Background: the fixed hollow column of an index table ends just below the dial. This part closes its head, holds a ball bearing down and carries the cap for fixed tooling.

Requirements, with heights from the column's top face and angles from the right:

- Column: a Ø25 spigot 1.5 mm high, and three M4 threads on Ø32 at 30°, 150° and 270°.
- Bearing: the fixed inner ring, Ø40 to Ø44, ends level with the column's face. The outer ring turns and begins at Ø48.
- Lip seal 45 × 55 × 7, turning with the dial, from 5 to 12 mm. It is pushed on from above, and its free lip measures Ø44.
- Cap: stands at 14 mm, held by three M5 screws on Ø35 at 60°, 180° and 300°.
- Cable passage of at least 18 mm.
- 1,300 N may press down on the cap, up to 35 mm off the axis.
- Yearly number: 200.

One short ring has to be a clamp, a seal's running surface and a seat for the cap. I turn it from C45, since a lip would soon wear a groove in aluminium.

The rim is Ø45 and ground for the lip. Underneath it covers the inner ring and stays 1.5 mm clear of the turning outer ring. At the top it tapers to Ø43.5, smaller than the free lip, so the seal slides on without folding.

The two screw patterns alternate at 30°, which leaves 2.3 mm between an M4 counterbore and an M5 thread. The M4 heads lie 0.5 mm below the face, so the cap sits flat. The M5 threads are blind.

A press at the cap's edge tips the flange about the inner ring's rim. At most, the far M4 screw takes 1,300 × (35 − 22) / 38 = 445 N. The bore is 20 mm, and a 2 mm deep recess fits over the spigot.

The model, in FreeCAD:

```python
"""Column flange. Keeps the column's bearing on its seat and carries the cap; its rim is the seal's land, and its threads are blind."""

import math
import FreeCAD as App
import Part
from FreeCAD import Vector

EDGE, FINE_EDGE = 0.5, 0.3  # chamfers
LEAD_IN = 1.5
COLUMN_BORE, HEAD_TOP = 20, 114
HEAD_SCREW_R, HEAD_SCREWS, HEAD_SINK = 16, (30, 150, 270), 4.5
HEAD_BEARING, HEAD_BEARING_Z = (40, 52, 7), 93  # ball bearing 61808
COLUMN_TOP = HEAD_BEARING_Z + HEAD_BEARING[2]
HEAD_PILOT = (25, 1.5)  # diameter and height
HEAD_D = 45
HEAD_THREAD = 9
CAP_SCREW_R, CAP_SCREWS = 17.5, (60, 180, 300)
CAP_SCREW_D = 5
PITCH = {3: 0.5, 4: 0.7, 5: 0.8, 6: 1, 8: 1.25}
TAP_DRILL = {3: 2.5, 4: 3.3, 5: 4.2, 6: 5, 8: 6.8}
CLEAR = {2: 2.2, 3: 3.4, 4: 4.5, 5: 5.5, 6: 6.6, 8: 9}
COUNTERBORE = {4: 8, 5: 10, 6: 11}


def polar(r, angle, z=0):
    return Vector(r * math.cos(math.radians(angle)), r * math.sin(math.radians(angle)), z)


def half_section(*points):
    """The face through (radius, z) points that is revolved about z."""
    corners = [Vector(r, 0, z) for r, z in points]
    return Part.Face(Part.makePolygon(corners + corners[:1]))


def tapped(d, depth):
    """A blind thread down from z = 0; its core hole goes three pitches further."""
    core, end = TAP_DRILL[d], depth + 3 * PITCH[d]
    section = half_section((0, 0), (d / 2, 0), (d / 2, -depth), (core / 2, -depth), (core / 2, -end), (0, -end - 0.3 * core))
    return section.revolve(Vector(0, 0, 0), Vector(0, 0, 1), 360)


bore, pilot, rim, sink, top = COLUMN_BORE / 2, HEAD_PILOT[0] / 2, HEAD_D / 2, HEAD_PILOT[1] + 0.5, HEAD_TOP - COLUMN_TOP
section = half_section(
    (bore, sink), (pilot, sink), (pilot, EDGE), (pilot + EDGE, 0), (rim - FINE_EDGE, 0), (rim, FINE_EDGE), (rim, top - LEAD_IN),
    (rim - LEAD_IN / 2, top), (bore + EDGE, top), (bore, top - EDGE),
)
flange = section.revolve(Vector(0, 0, 0), Vector(0, 0, 1), 360)
for a in HEAD_SCREWS:
    flange = flange.cut(Part.makeCylinder(CLEAR[4] / 2, top + 2, polar(HEAD_SCREW_R, a, -1)))
    flange = flange.cut(Part.makeCylinder(COUNTERBORE[4] / 2, HEAD_SINK + 1, polar(HEAD_SCREW_R, a, top - HEAD_SINK)))
for a in CAP_SCREWS:
    flange = flange.cut(tapped(CAP_SCREW_D, HEAD_THREAD).translated(polar(CAP_SCREW_R, a, top)))

result = flange
Part.show(result)
```
